A track's idler wheel runs in a fork folded from 5 mm steel, and the fork's bridge bends too much under the track's pull. Design a stiffener for it.

From the idler's axis, with x forward and z up: the bridge's inner face is at x 82, the cheeks' inner faces at y ±50, and the bends between them have a 6 mm inner radius. The bridge is 68 mm high where a 40 mm square slider is welded to its front, with the slider's side walls at y ±18.5. The stiffener's place is level, from z -55 to -50, with room for a weld above and below.

The idler has a 65 mm radius and needs 8 mm of air for mud. At its peak the track pulls the axle forward with 7.2 kN, half on each cheek. Two per machine, 200 a year, in wet soil.

Each cheek brings 3.6 kN to the bridge, 34 mm outside the slider's wall: 122 N m. The bridge alone has a section modulus of 68 x 5² / 6 = 283 mm3, so it would see 432 MPa and yield.

A flat plate standing off the bridge cures that. At 5 mm thick and 25 mm deep it makes a T with the bridge of about 1,180 mm3, and the stress from this pull drops to some 103 MPa. Deeper would be stiffer still, but the rib's upper edge already comes within 11 mm of the idler.

It is laser-cut from S235, like-for-like to weld, and tumbled. The width is 99.4 mm, which leaves 0.3 mm at each cheek, so it drops in without fitting. The two corners at the bridge are rounded to 7 mm and so clear the bends.

The part in build123d (millimetres):

```python
"""Fork rib.

x runs to the right across the fork, y forward to the bridge, z up; the origin is the middle of the free edge's underside, at x 57, y 0, z -55 from the idler's axis.
"""

from math import radians, sin, tan
from build123d import *

BEND_R = {1.5: 2, 2: 2, 3: 3.5, 4: 5, 5: 6, 6: 6}  # inner bend radius for each thickness of sheet
PLATE_T = 5
FRAME_W = 110
WEB_GAP = 0.3  # between the web and each cheek
FORK_RIB_W = 25


class Outline(BaseSketchObject):
    """A face through corners (x, y), or (x, y, radius) where they are rounded."""

    def __init__(self, *corners, mode=Mode.ADD):
        points, ends, edges = [Vector(*tuple(c)[:2]) for c in corners], [], []
        for k, point in enumerate(points):
            back, ahead = (points[k - 1] - point).normalized(), (points[(k + 1) % len(points)] - point).normalized()
            radius, half = (*corners[k], 0)[2], radians(back.get_angle(ahead)) / 2
            ends.append((point + back * (radius / tan(half)), point + ahead * (radius / tan(half))))
            if radius:
                edges.append(Edge.make_three_point_arc(ends[k][0], point + (back + ahead).normalized() * (radius / sin(half) - radius), ends[k][1]))
        edges += [Edge.make_line(a[1], b[0]) for a, b in zip(ends, ends[1:] + ends[:1]) if (a[1] - b[0]).length > 1e-6]
        face = Face(Wire.combine(edges)[0])
        super().__init__(face if face.normal_at().Z > 0 else -face, mode=mode)


height = FORK_RIB_W

half, corner = FRAME_W / 2 - PLATE_T - WEB_GAP, BEND_R[PLATE_T] + 1
with BuildPart() as web:
    with BuildSketch():
        Outline((-half, 0), (half, 0), (half, height, corner), (-half, height, corner))
    extrude(amount=PLATE_T)

result = web.part
```
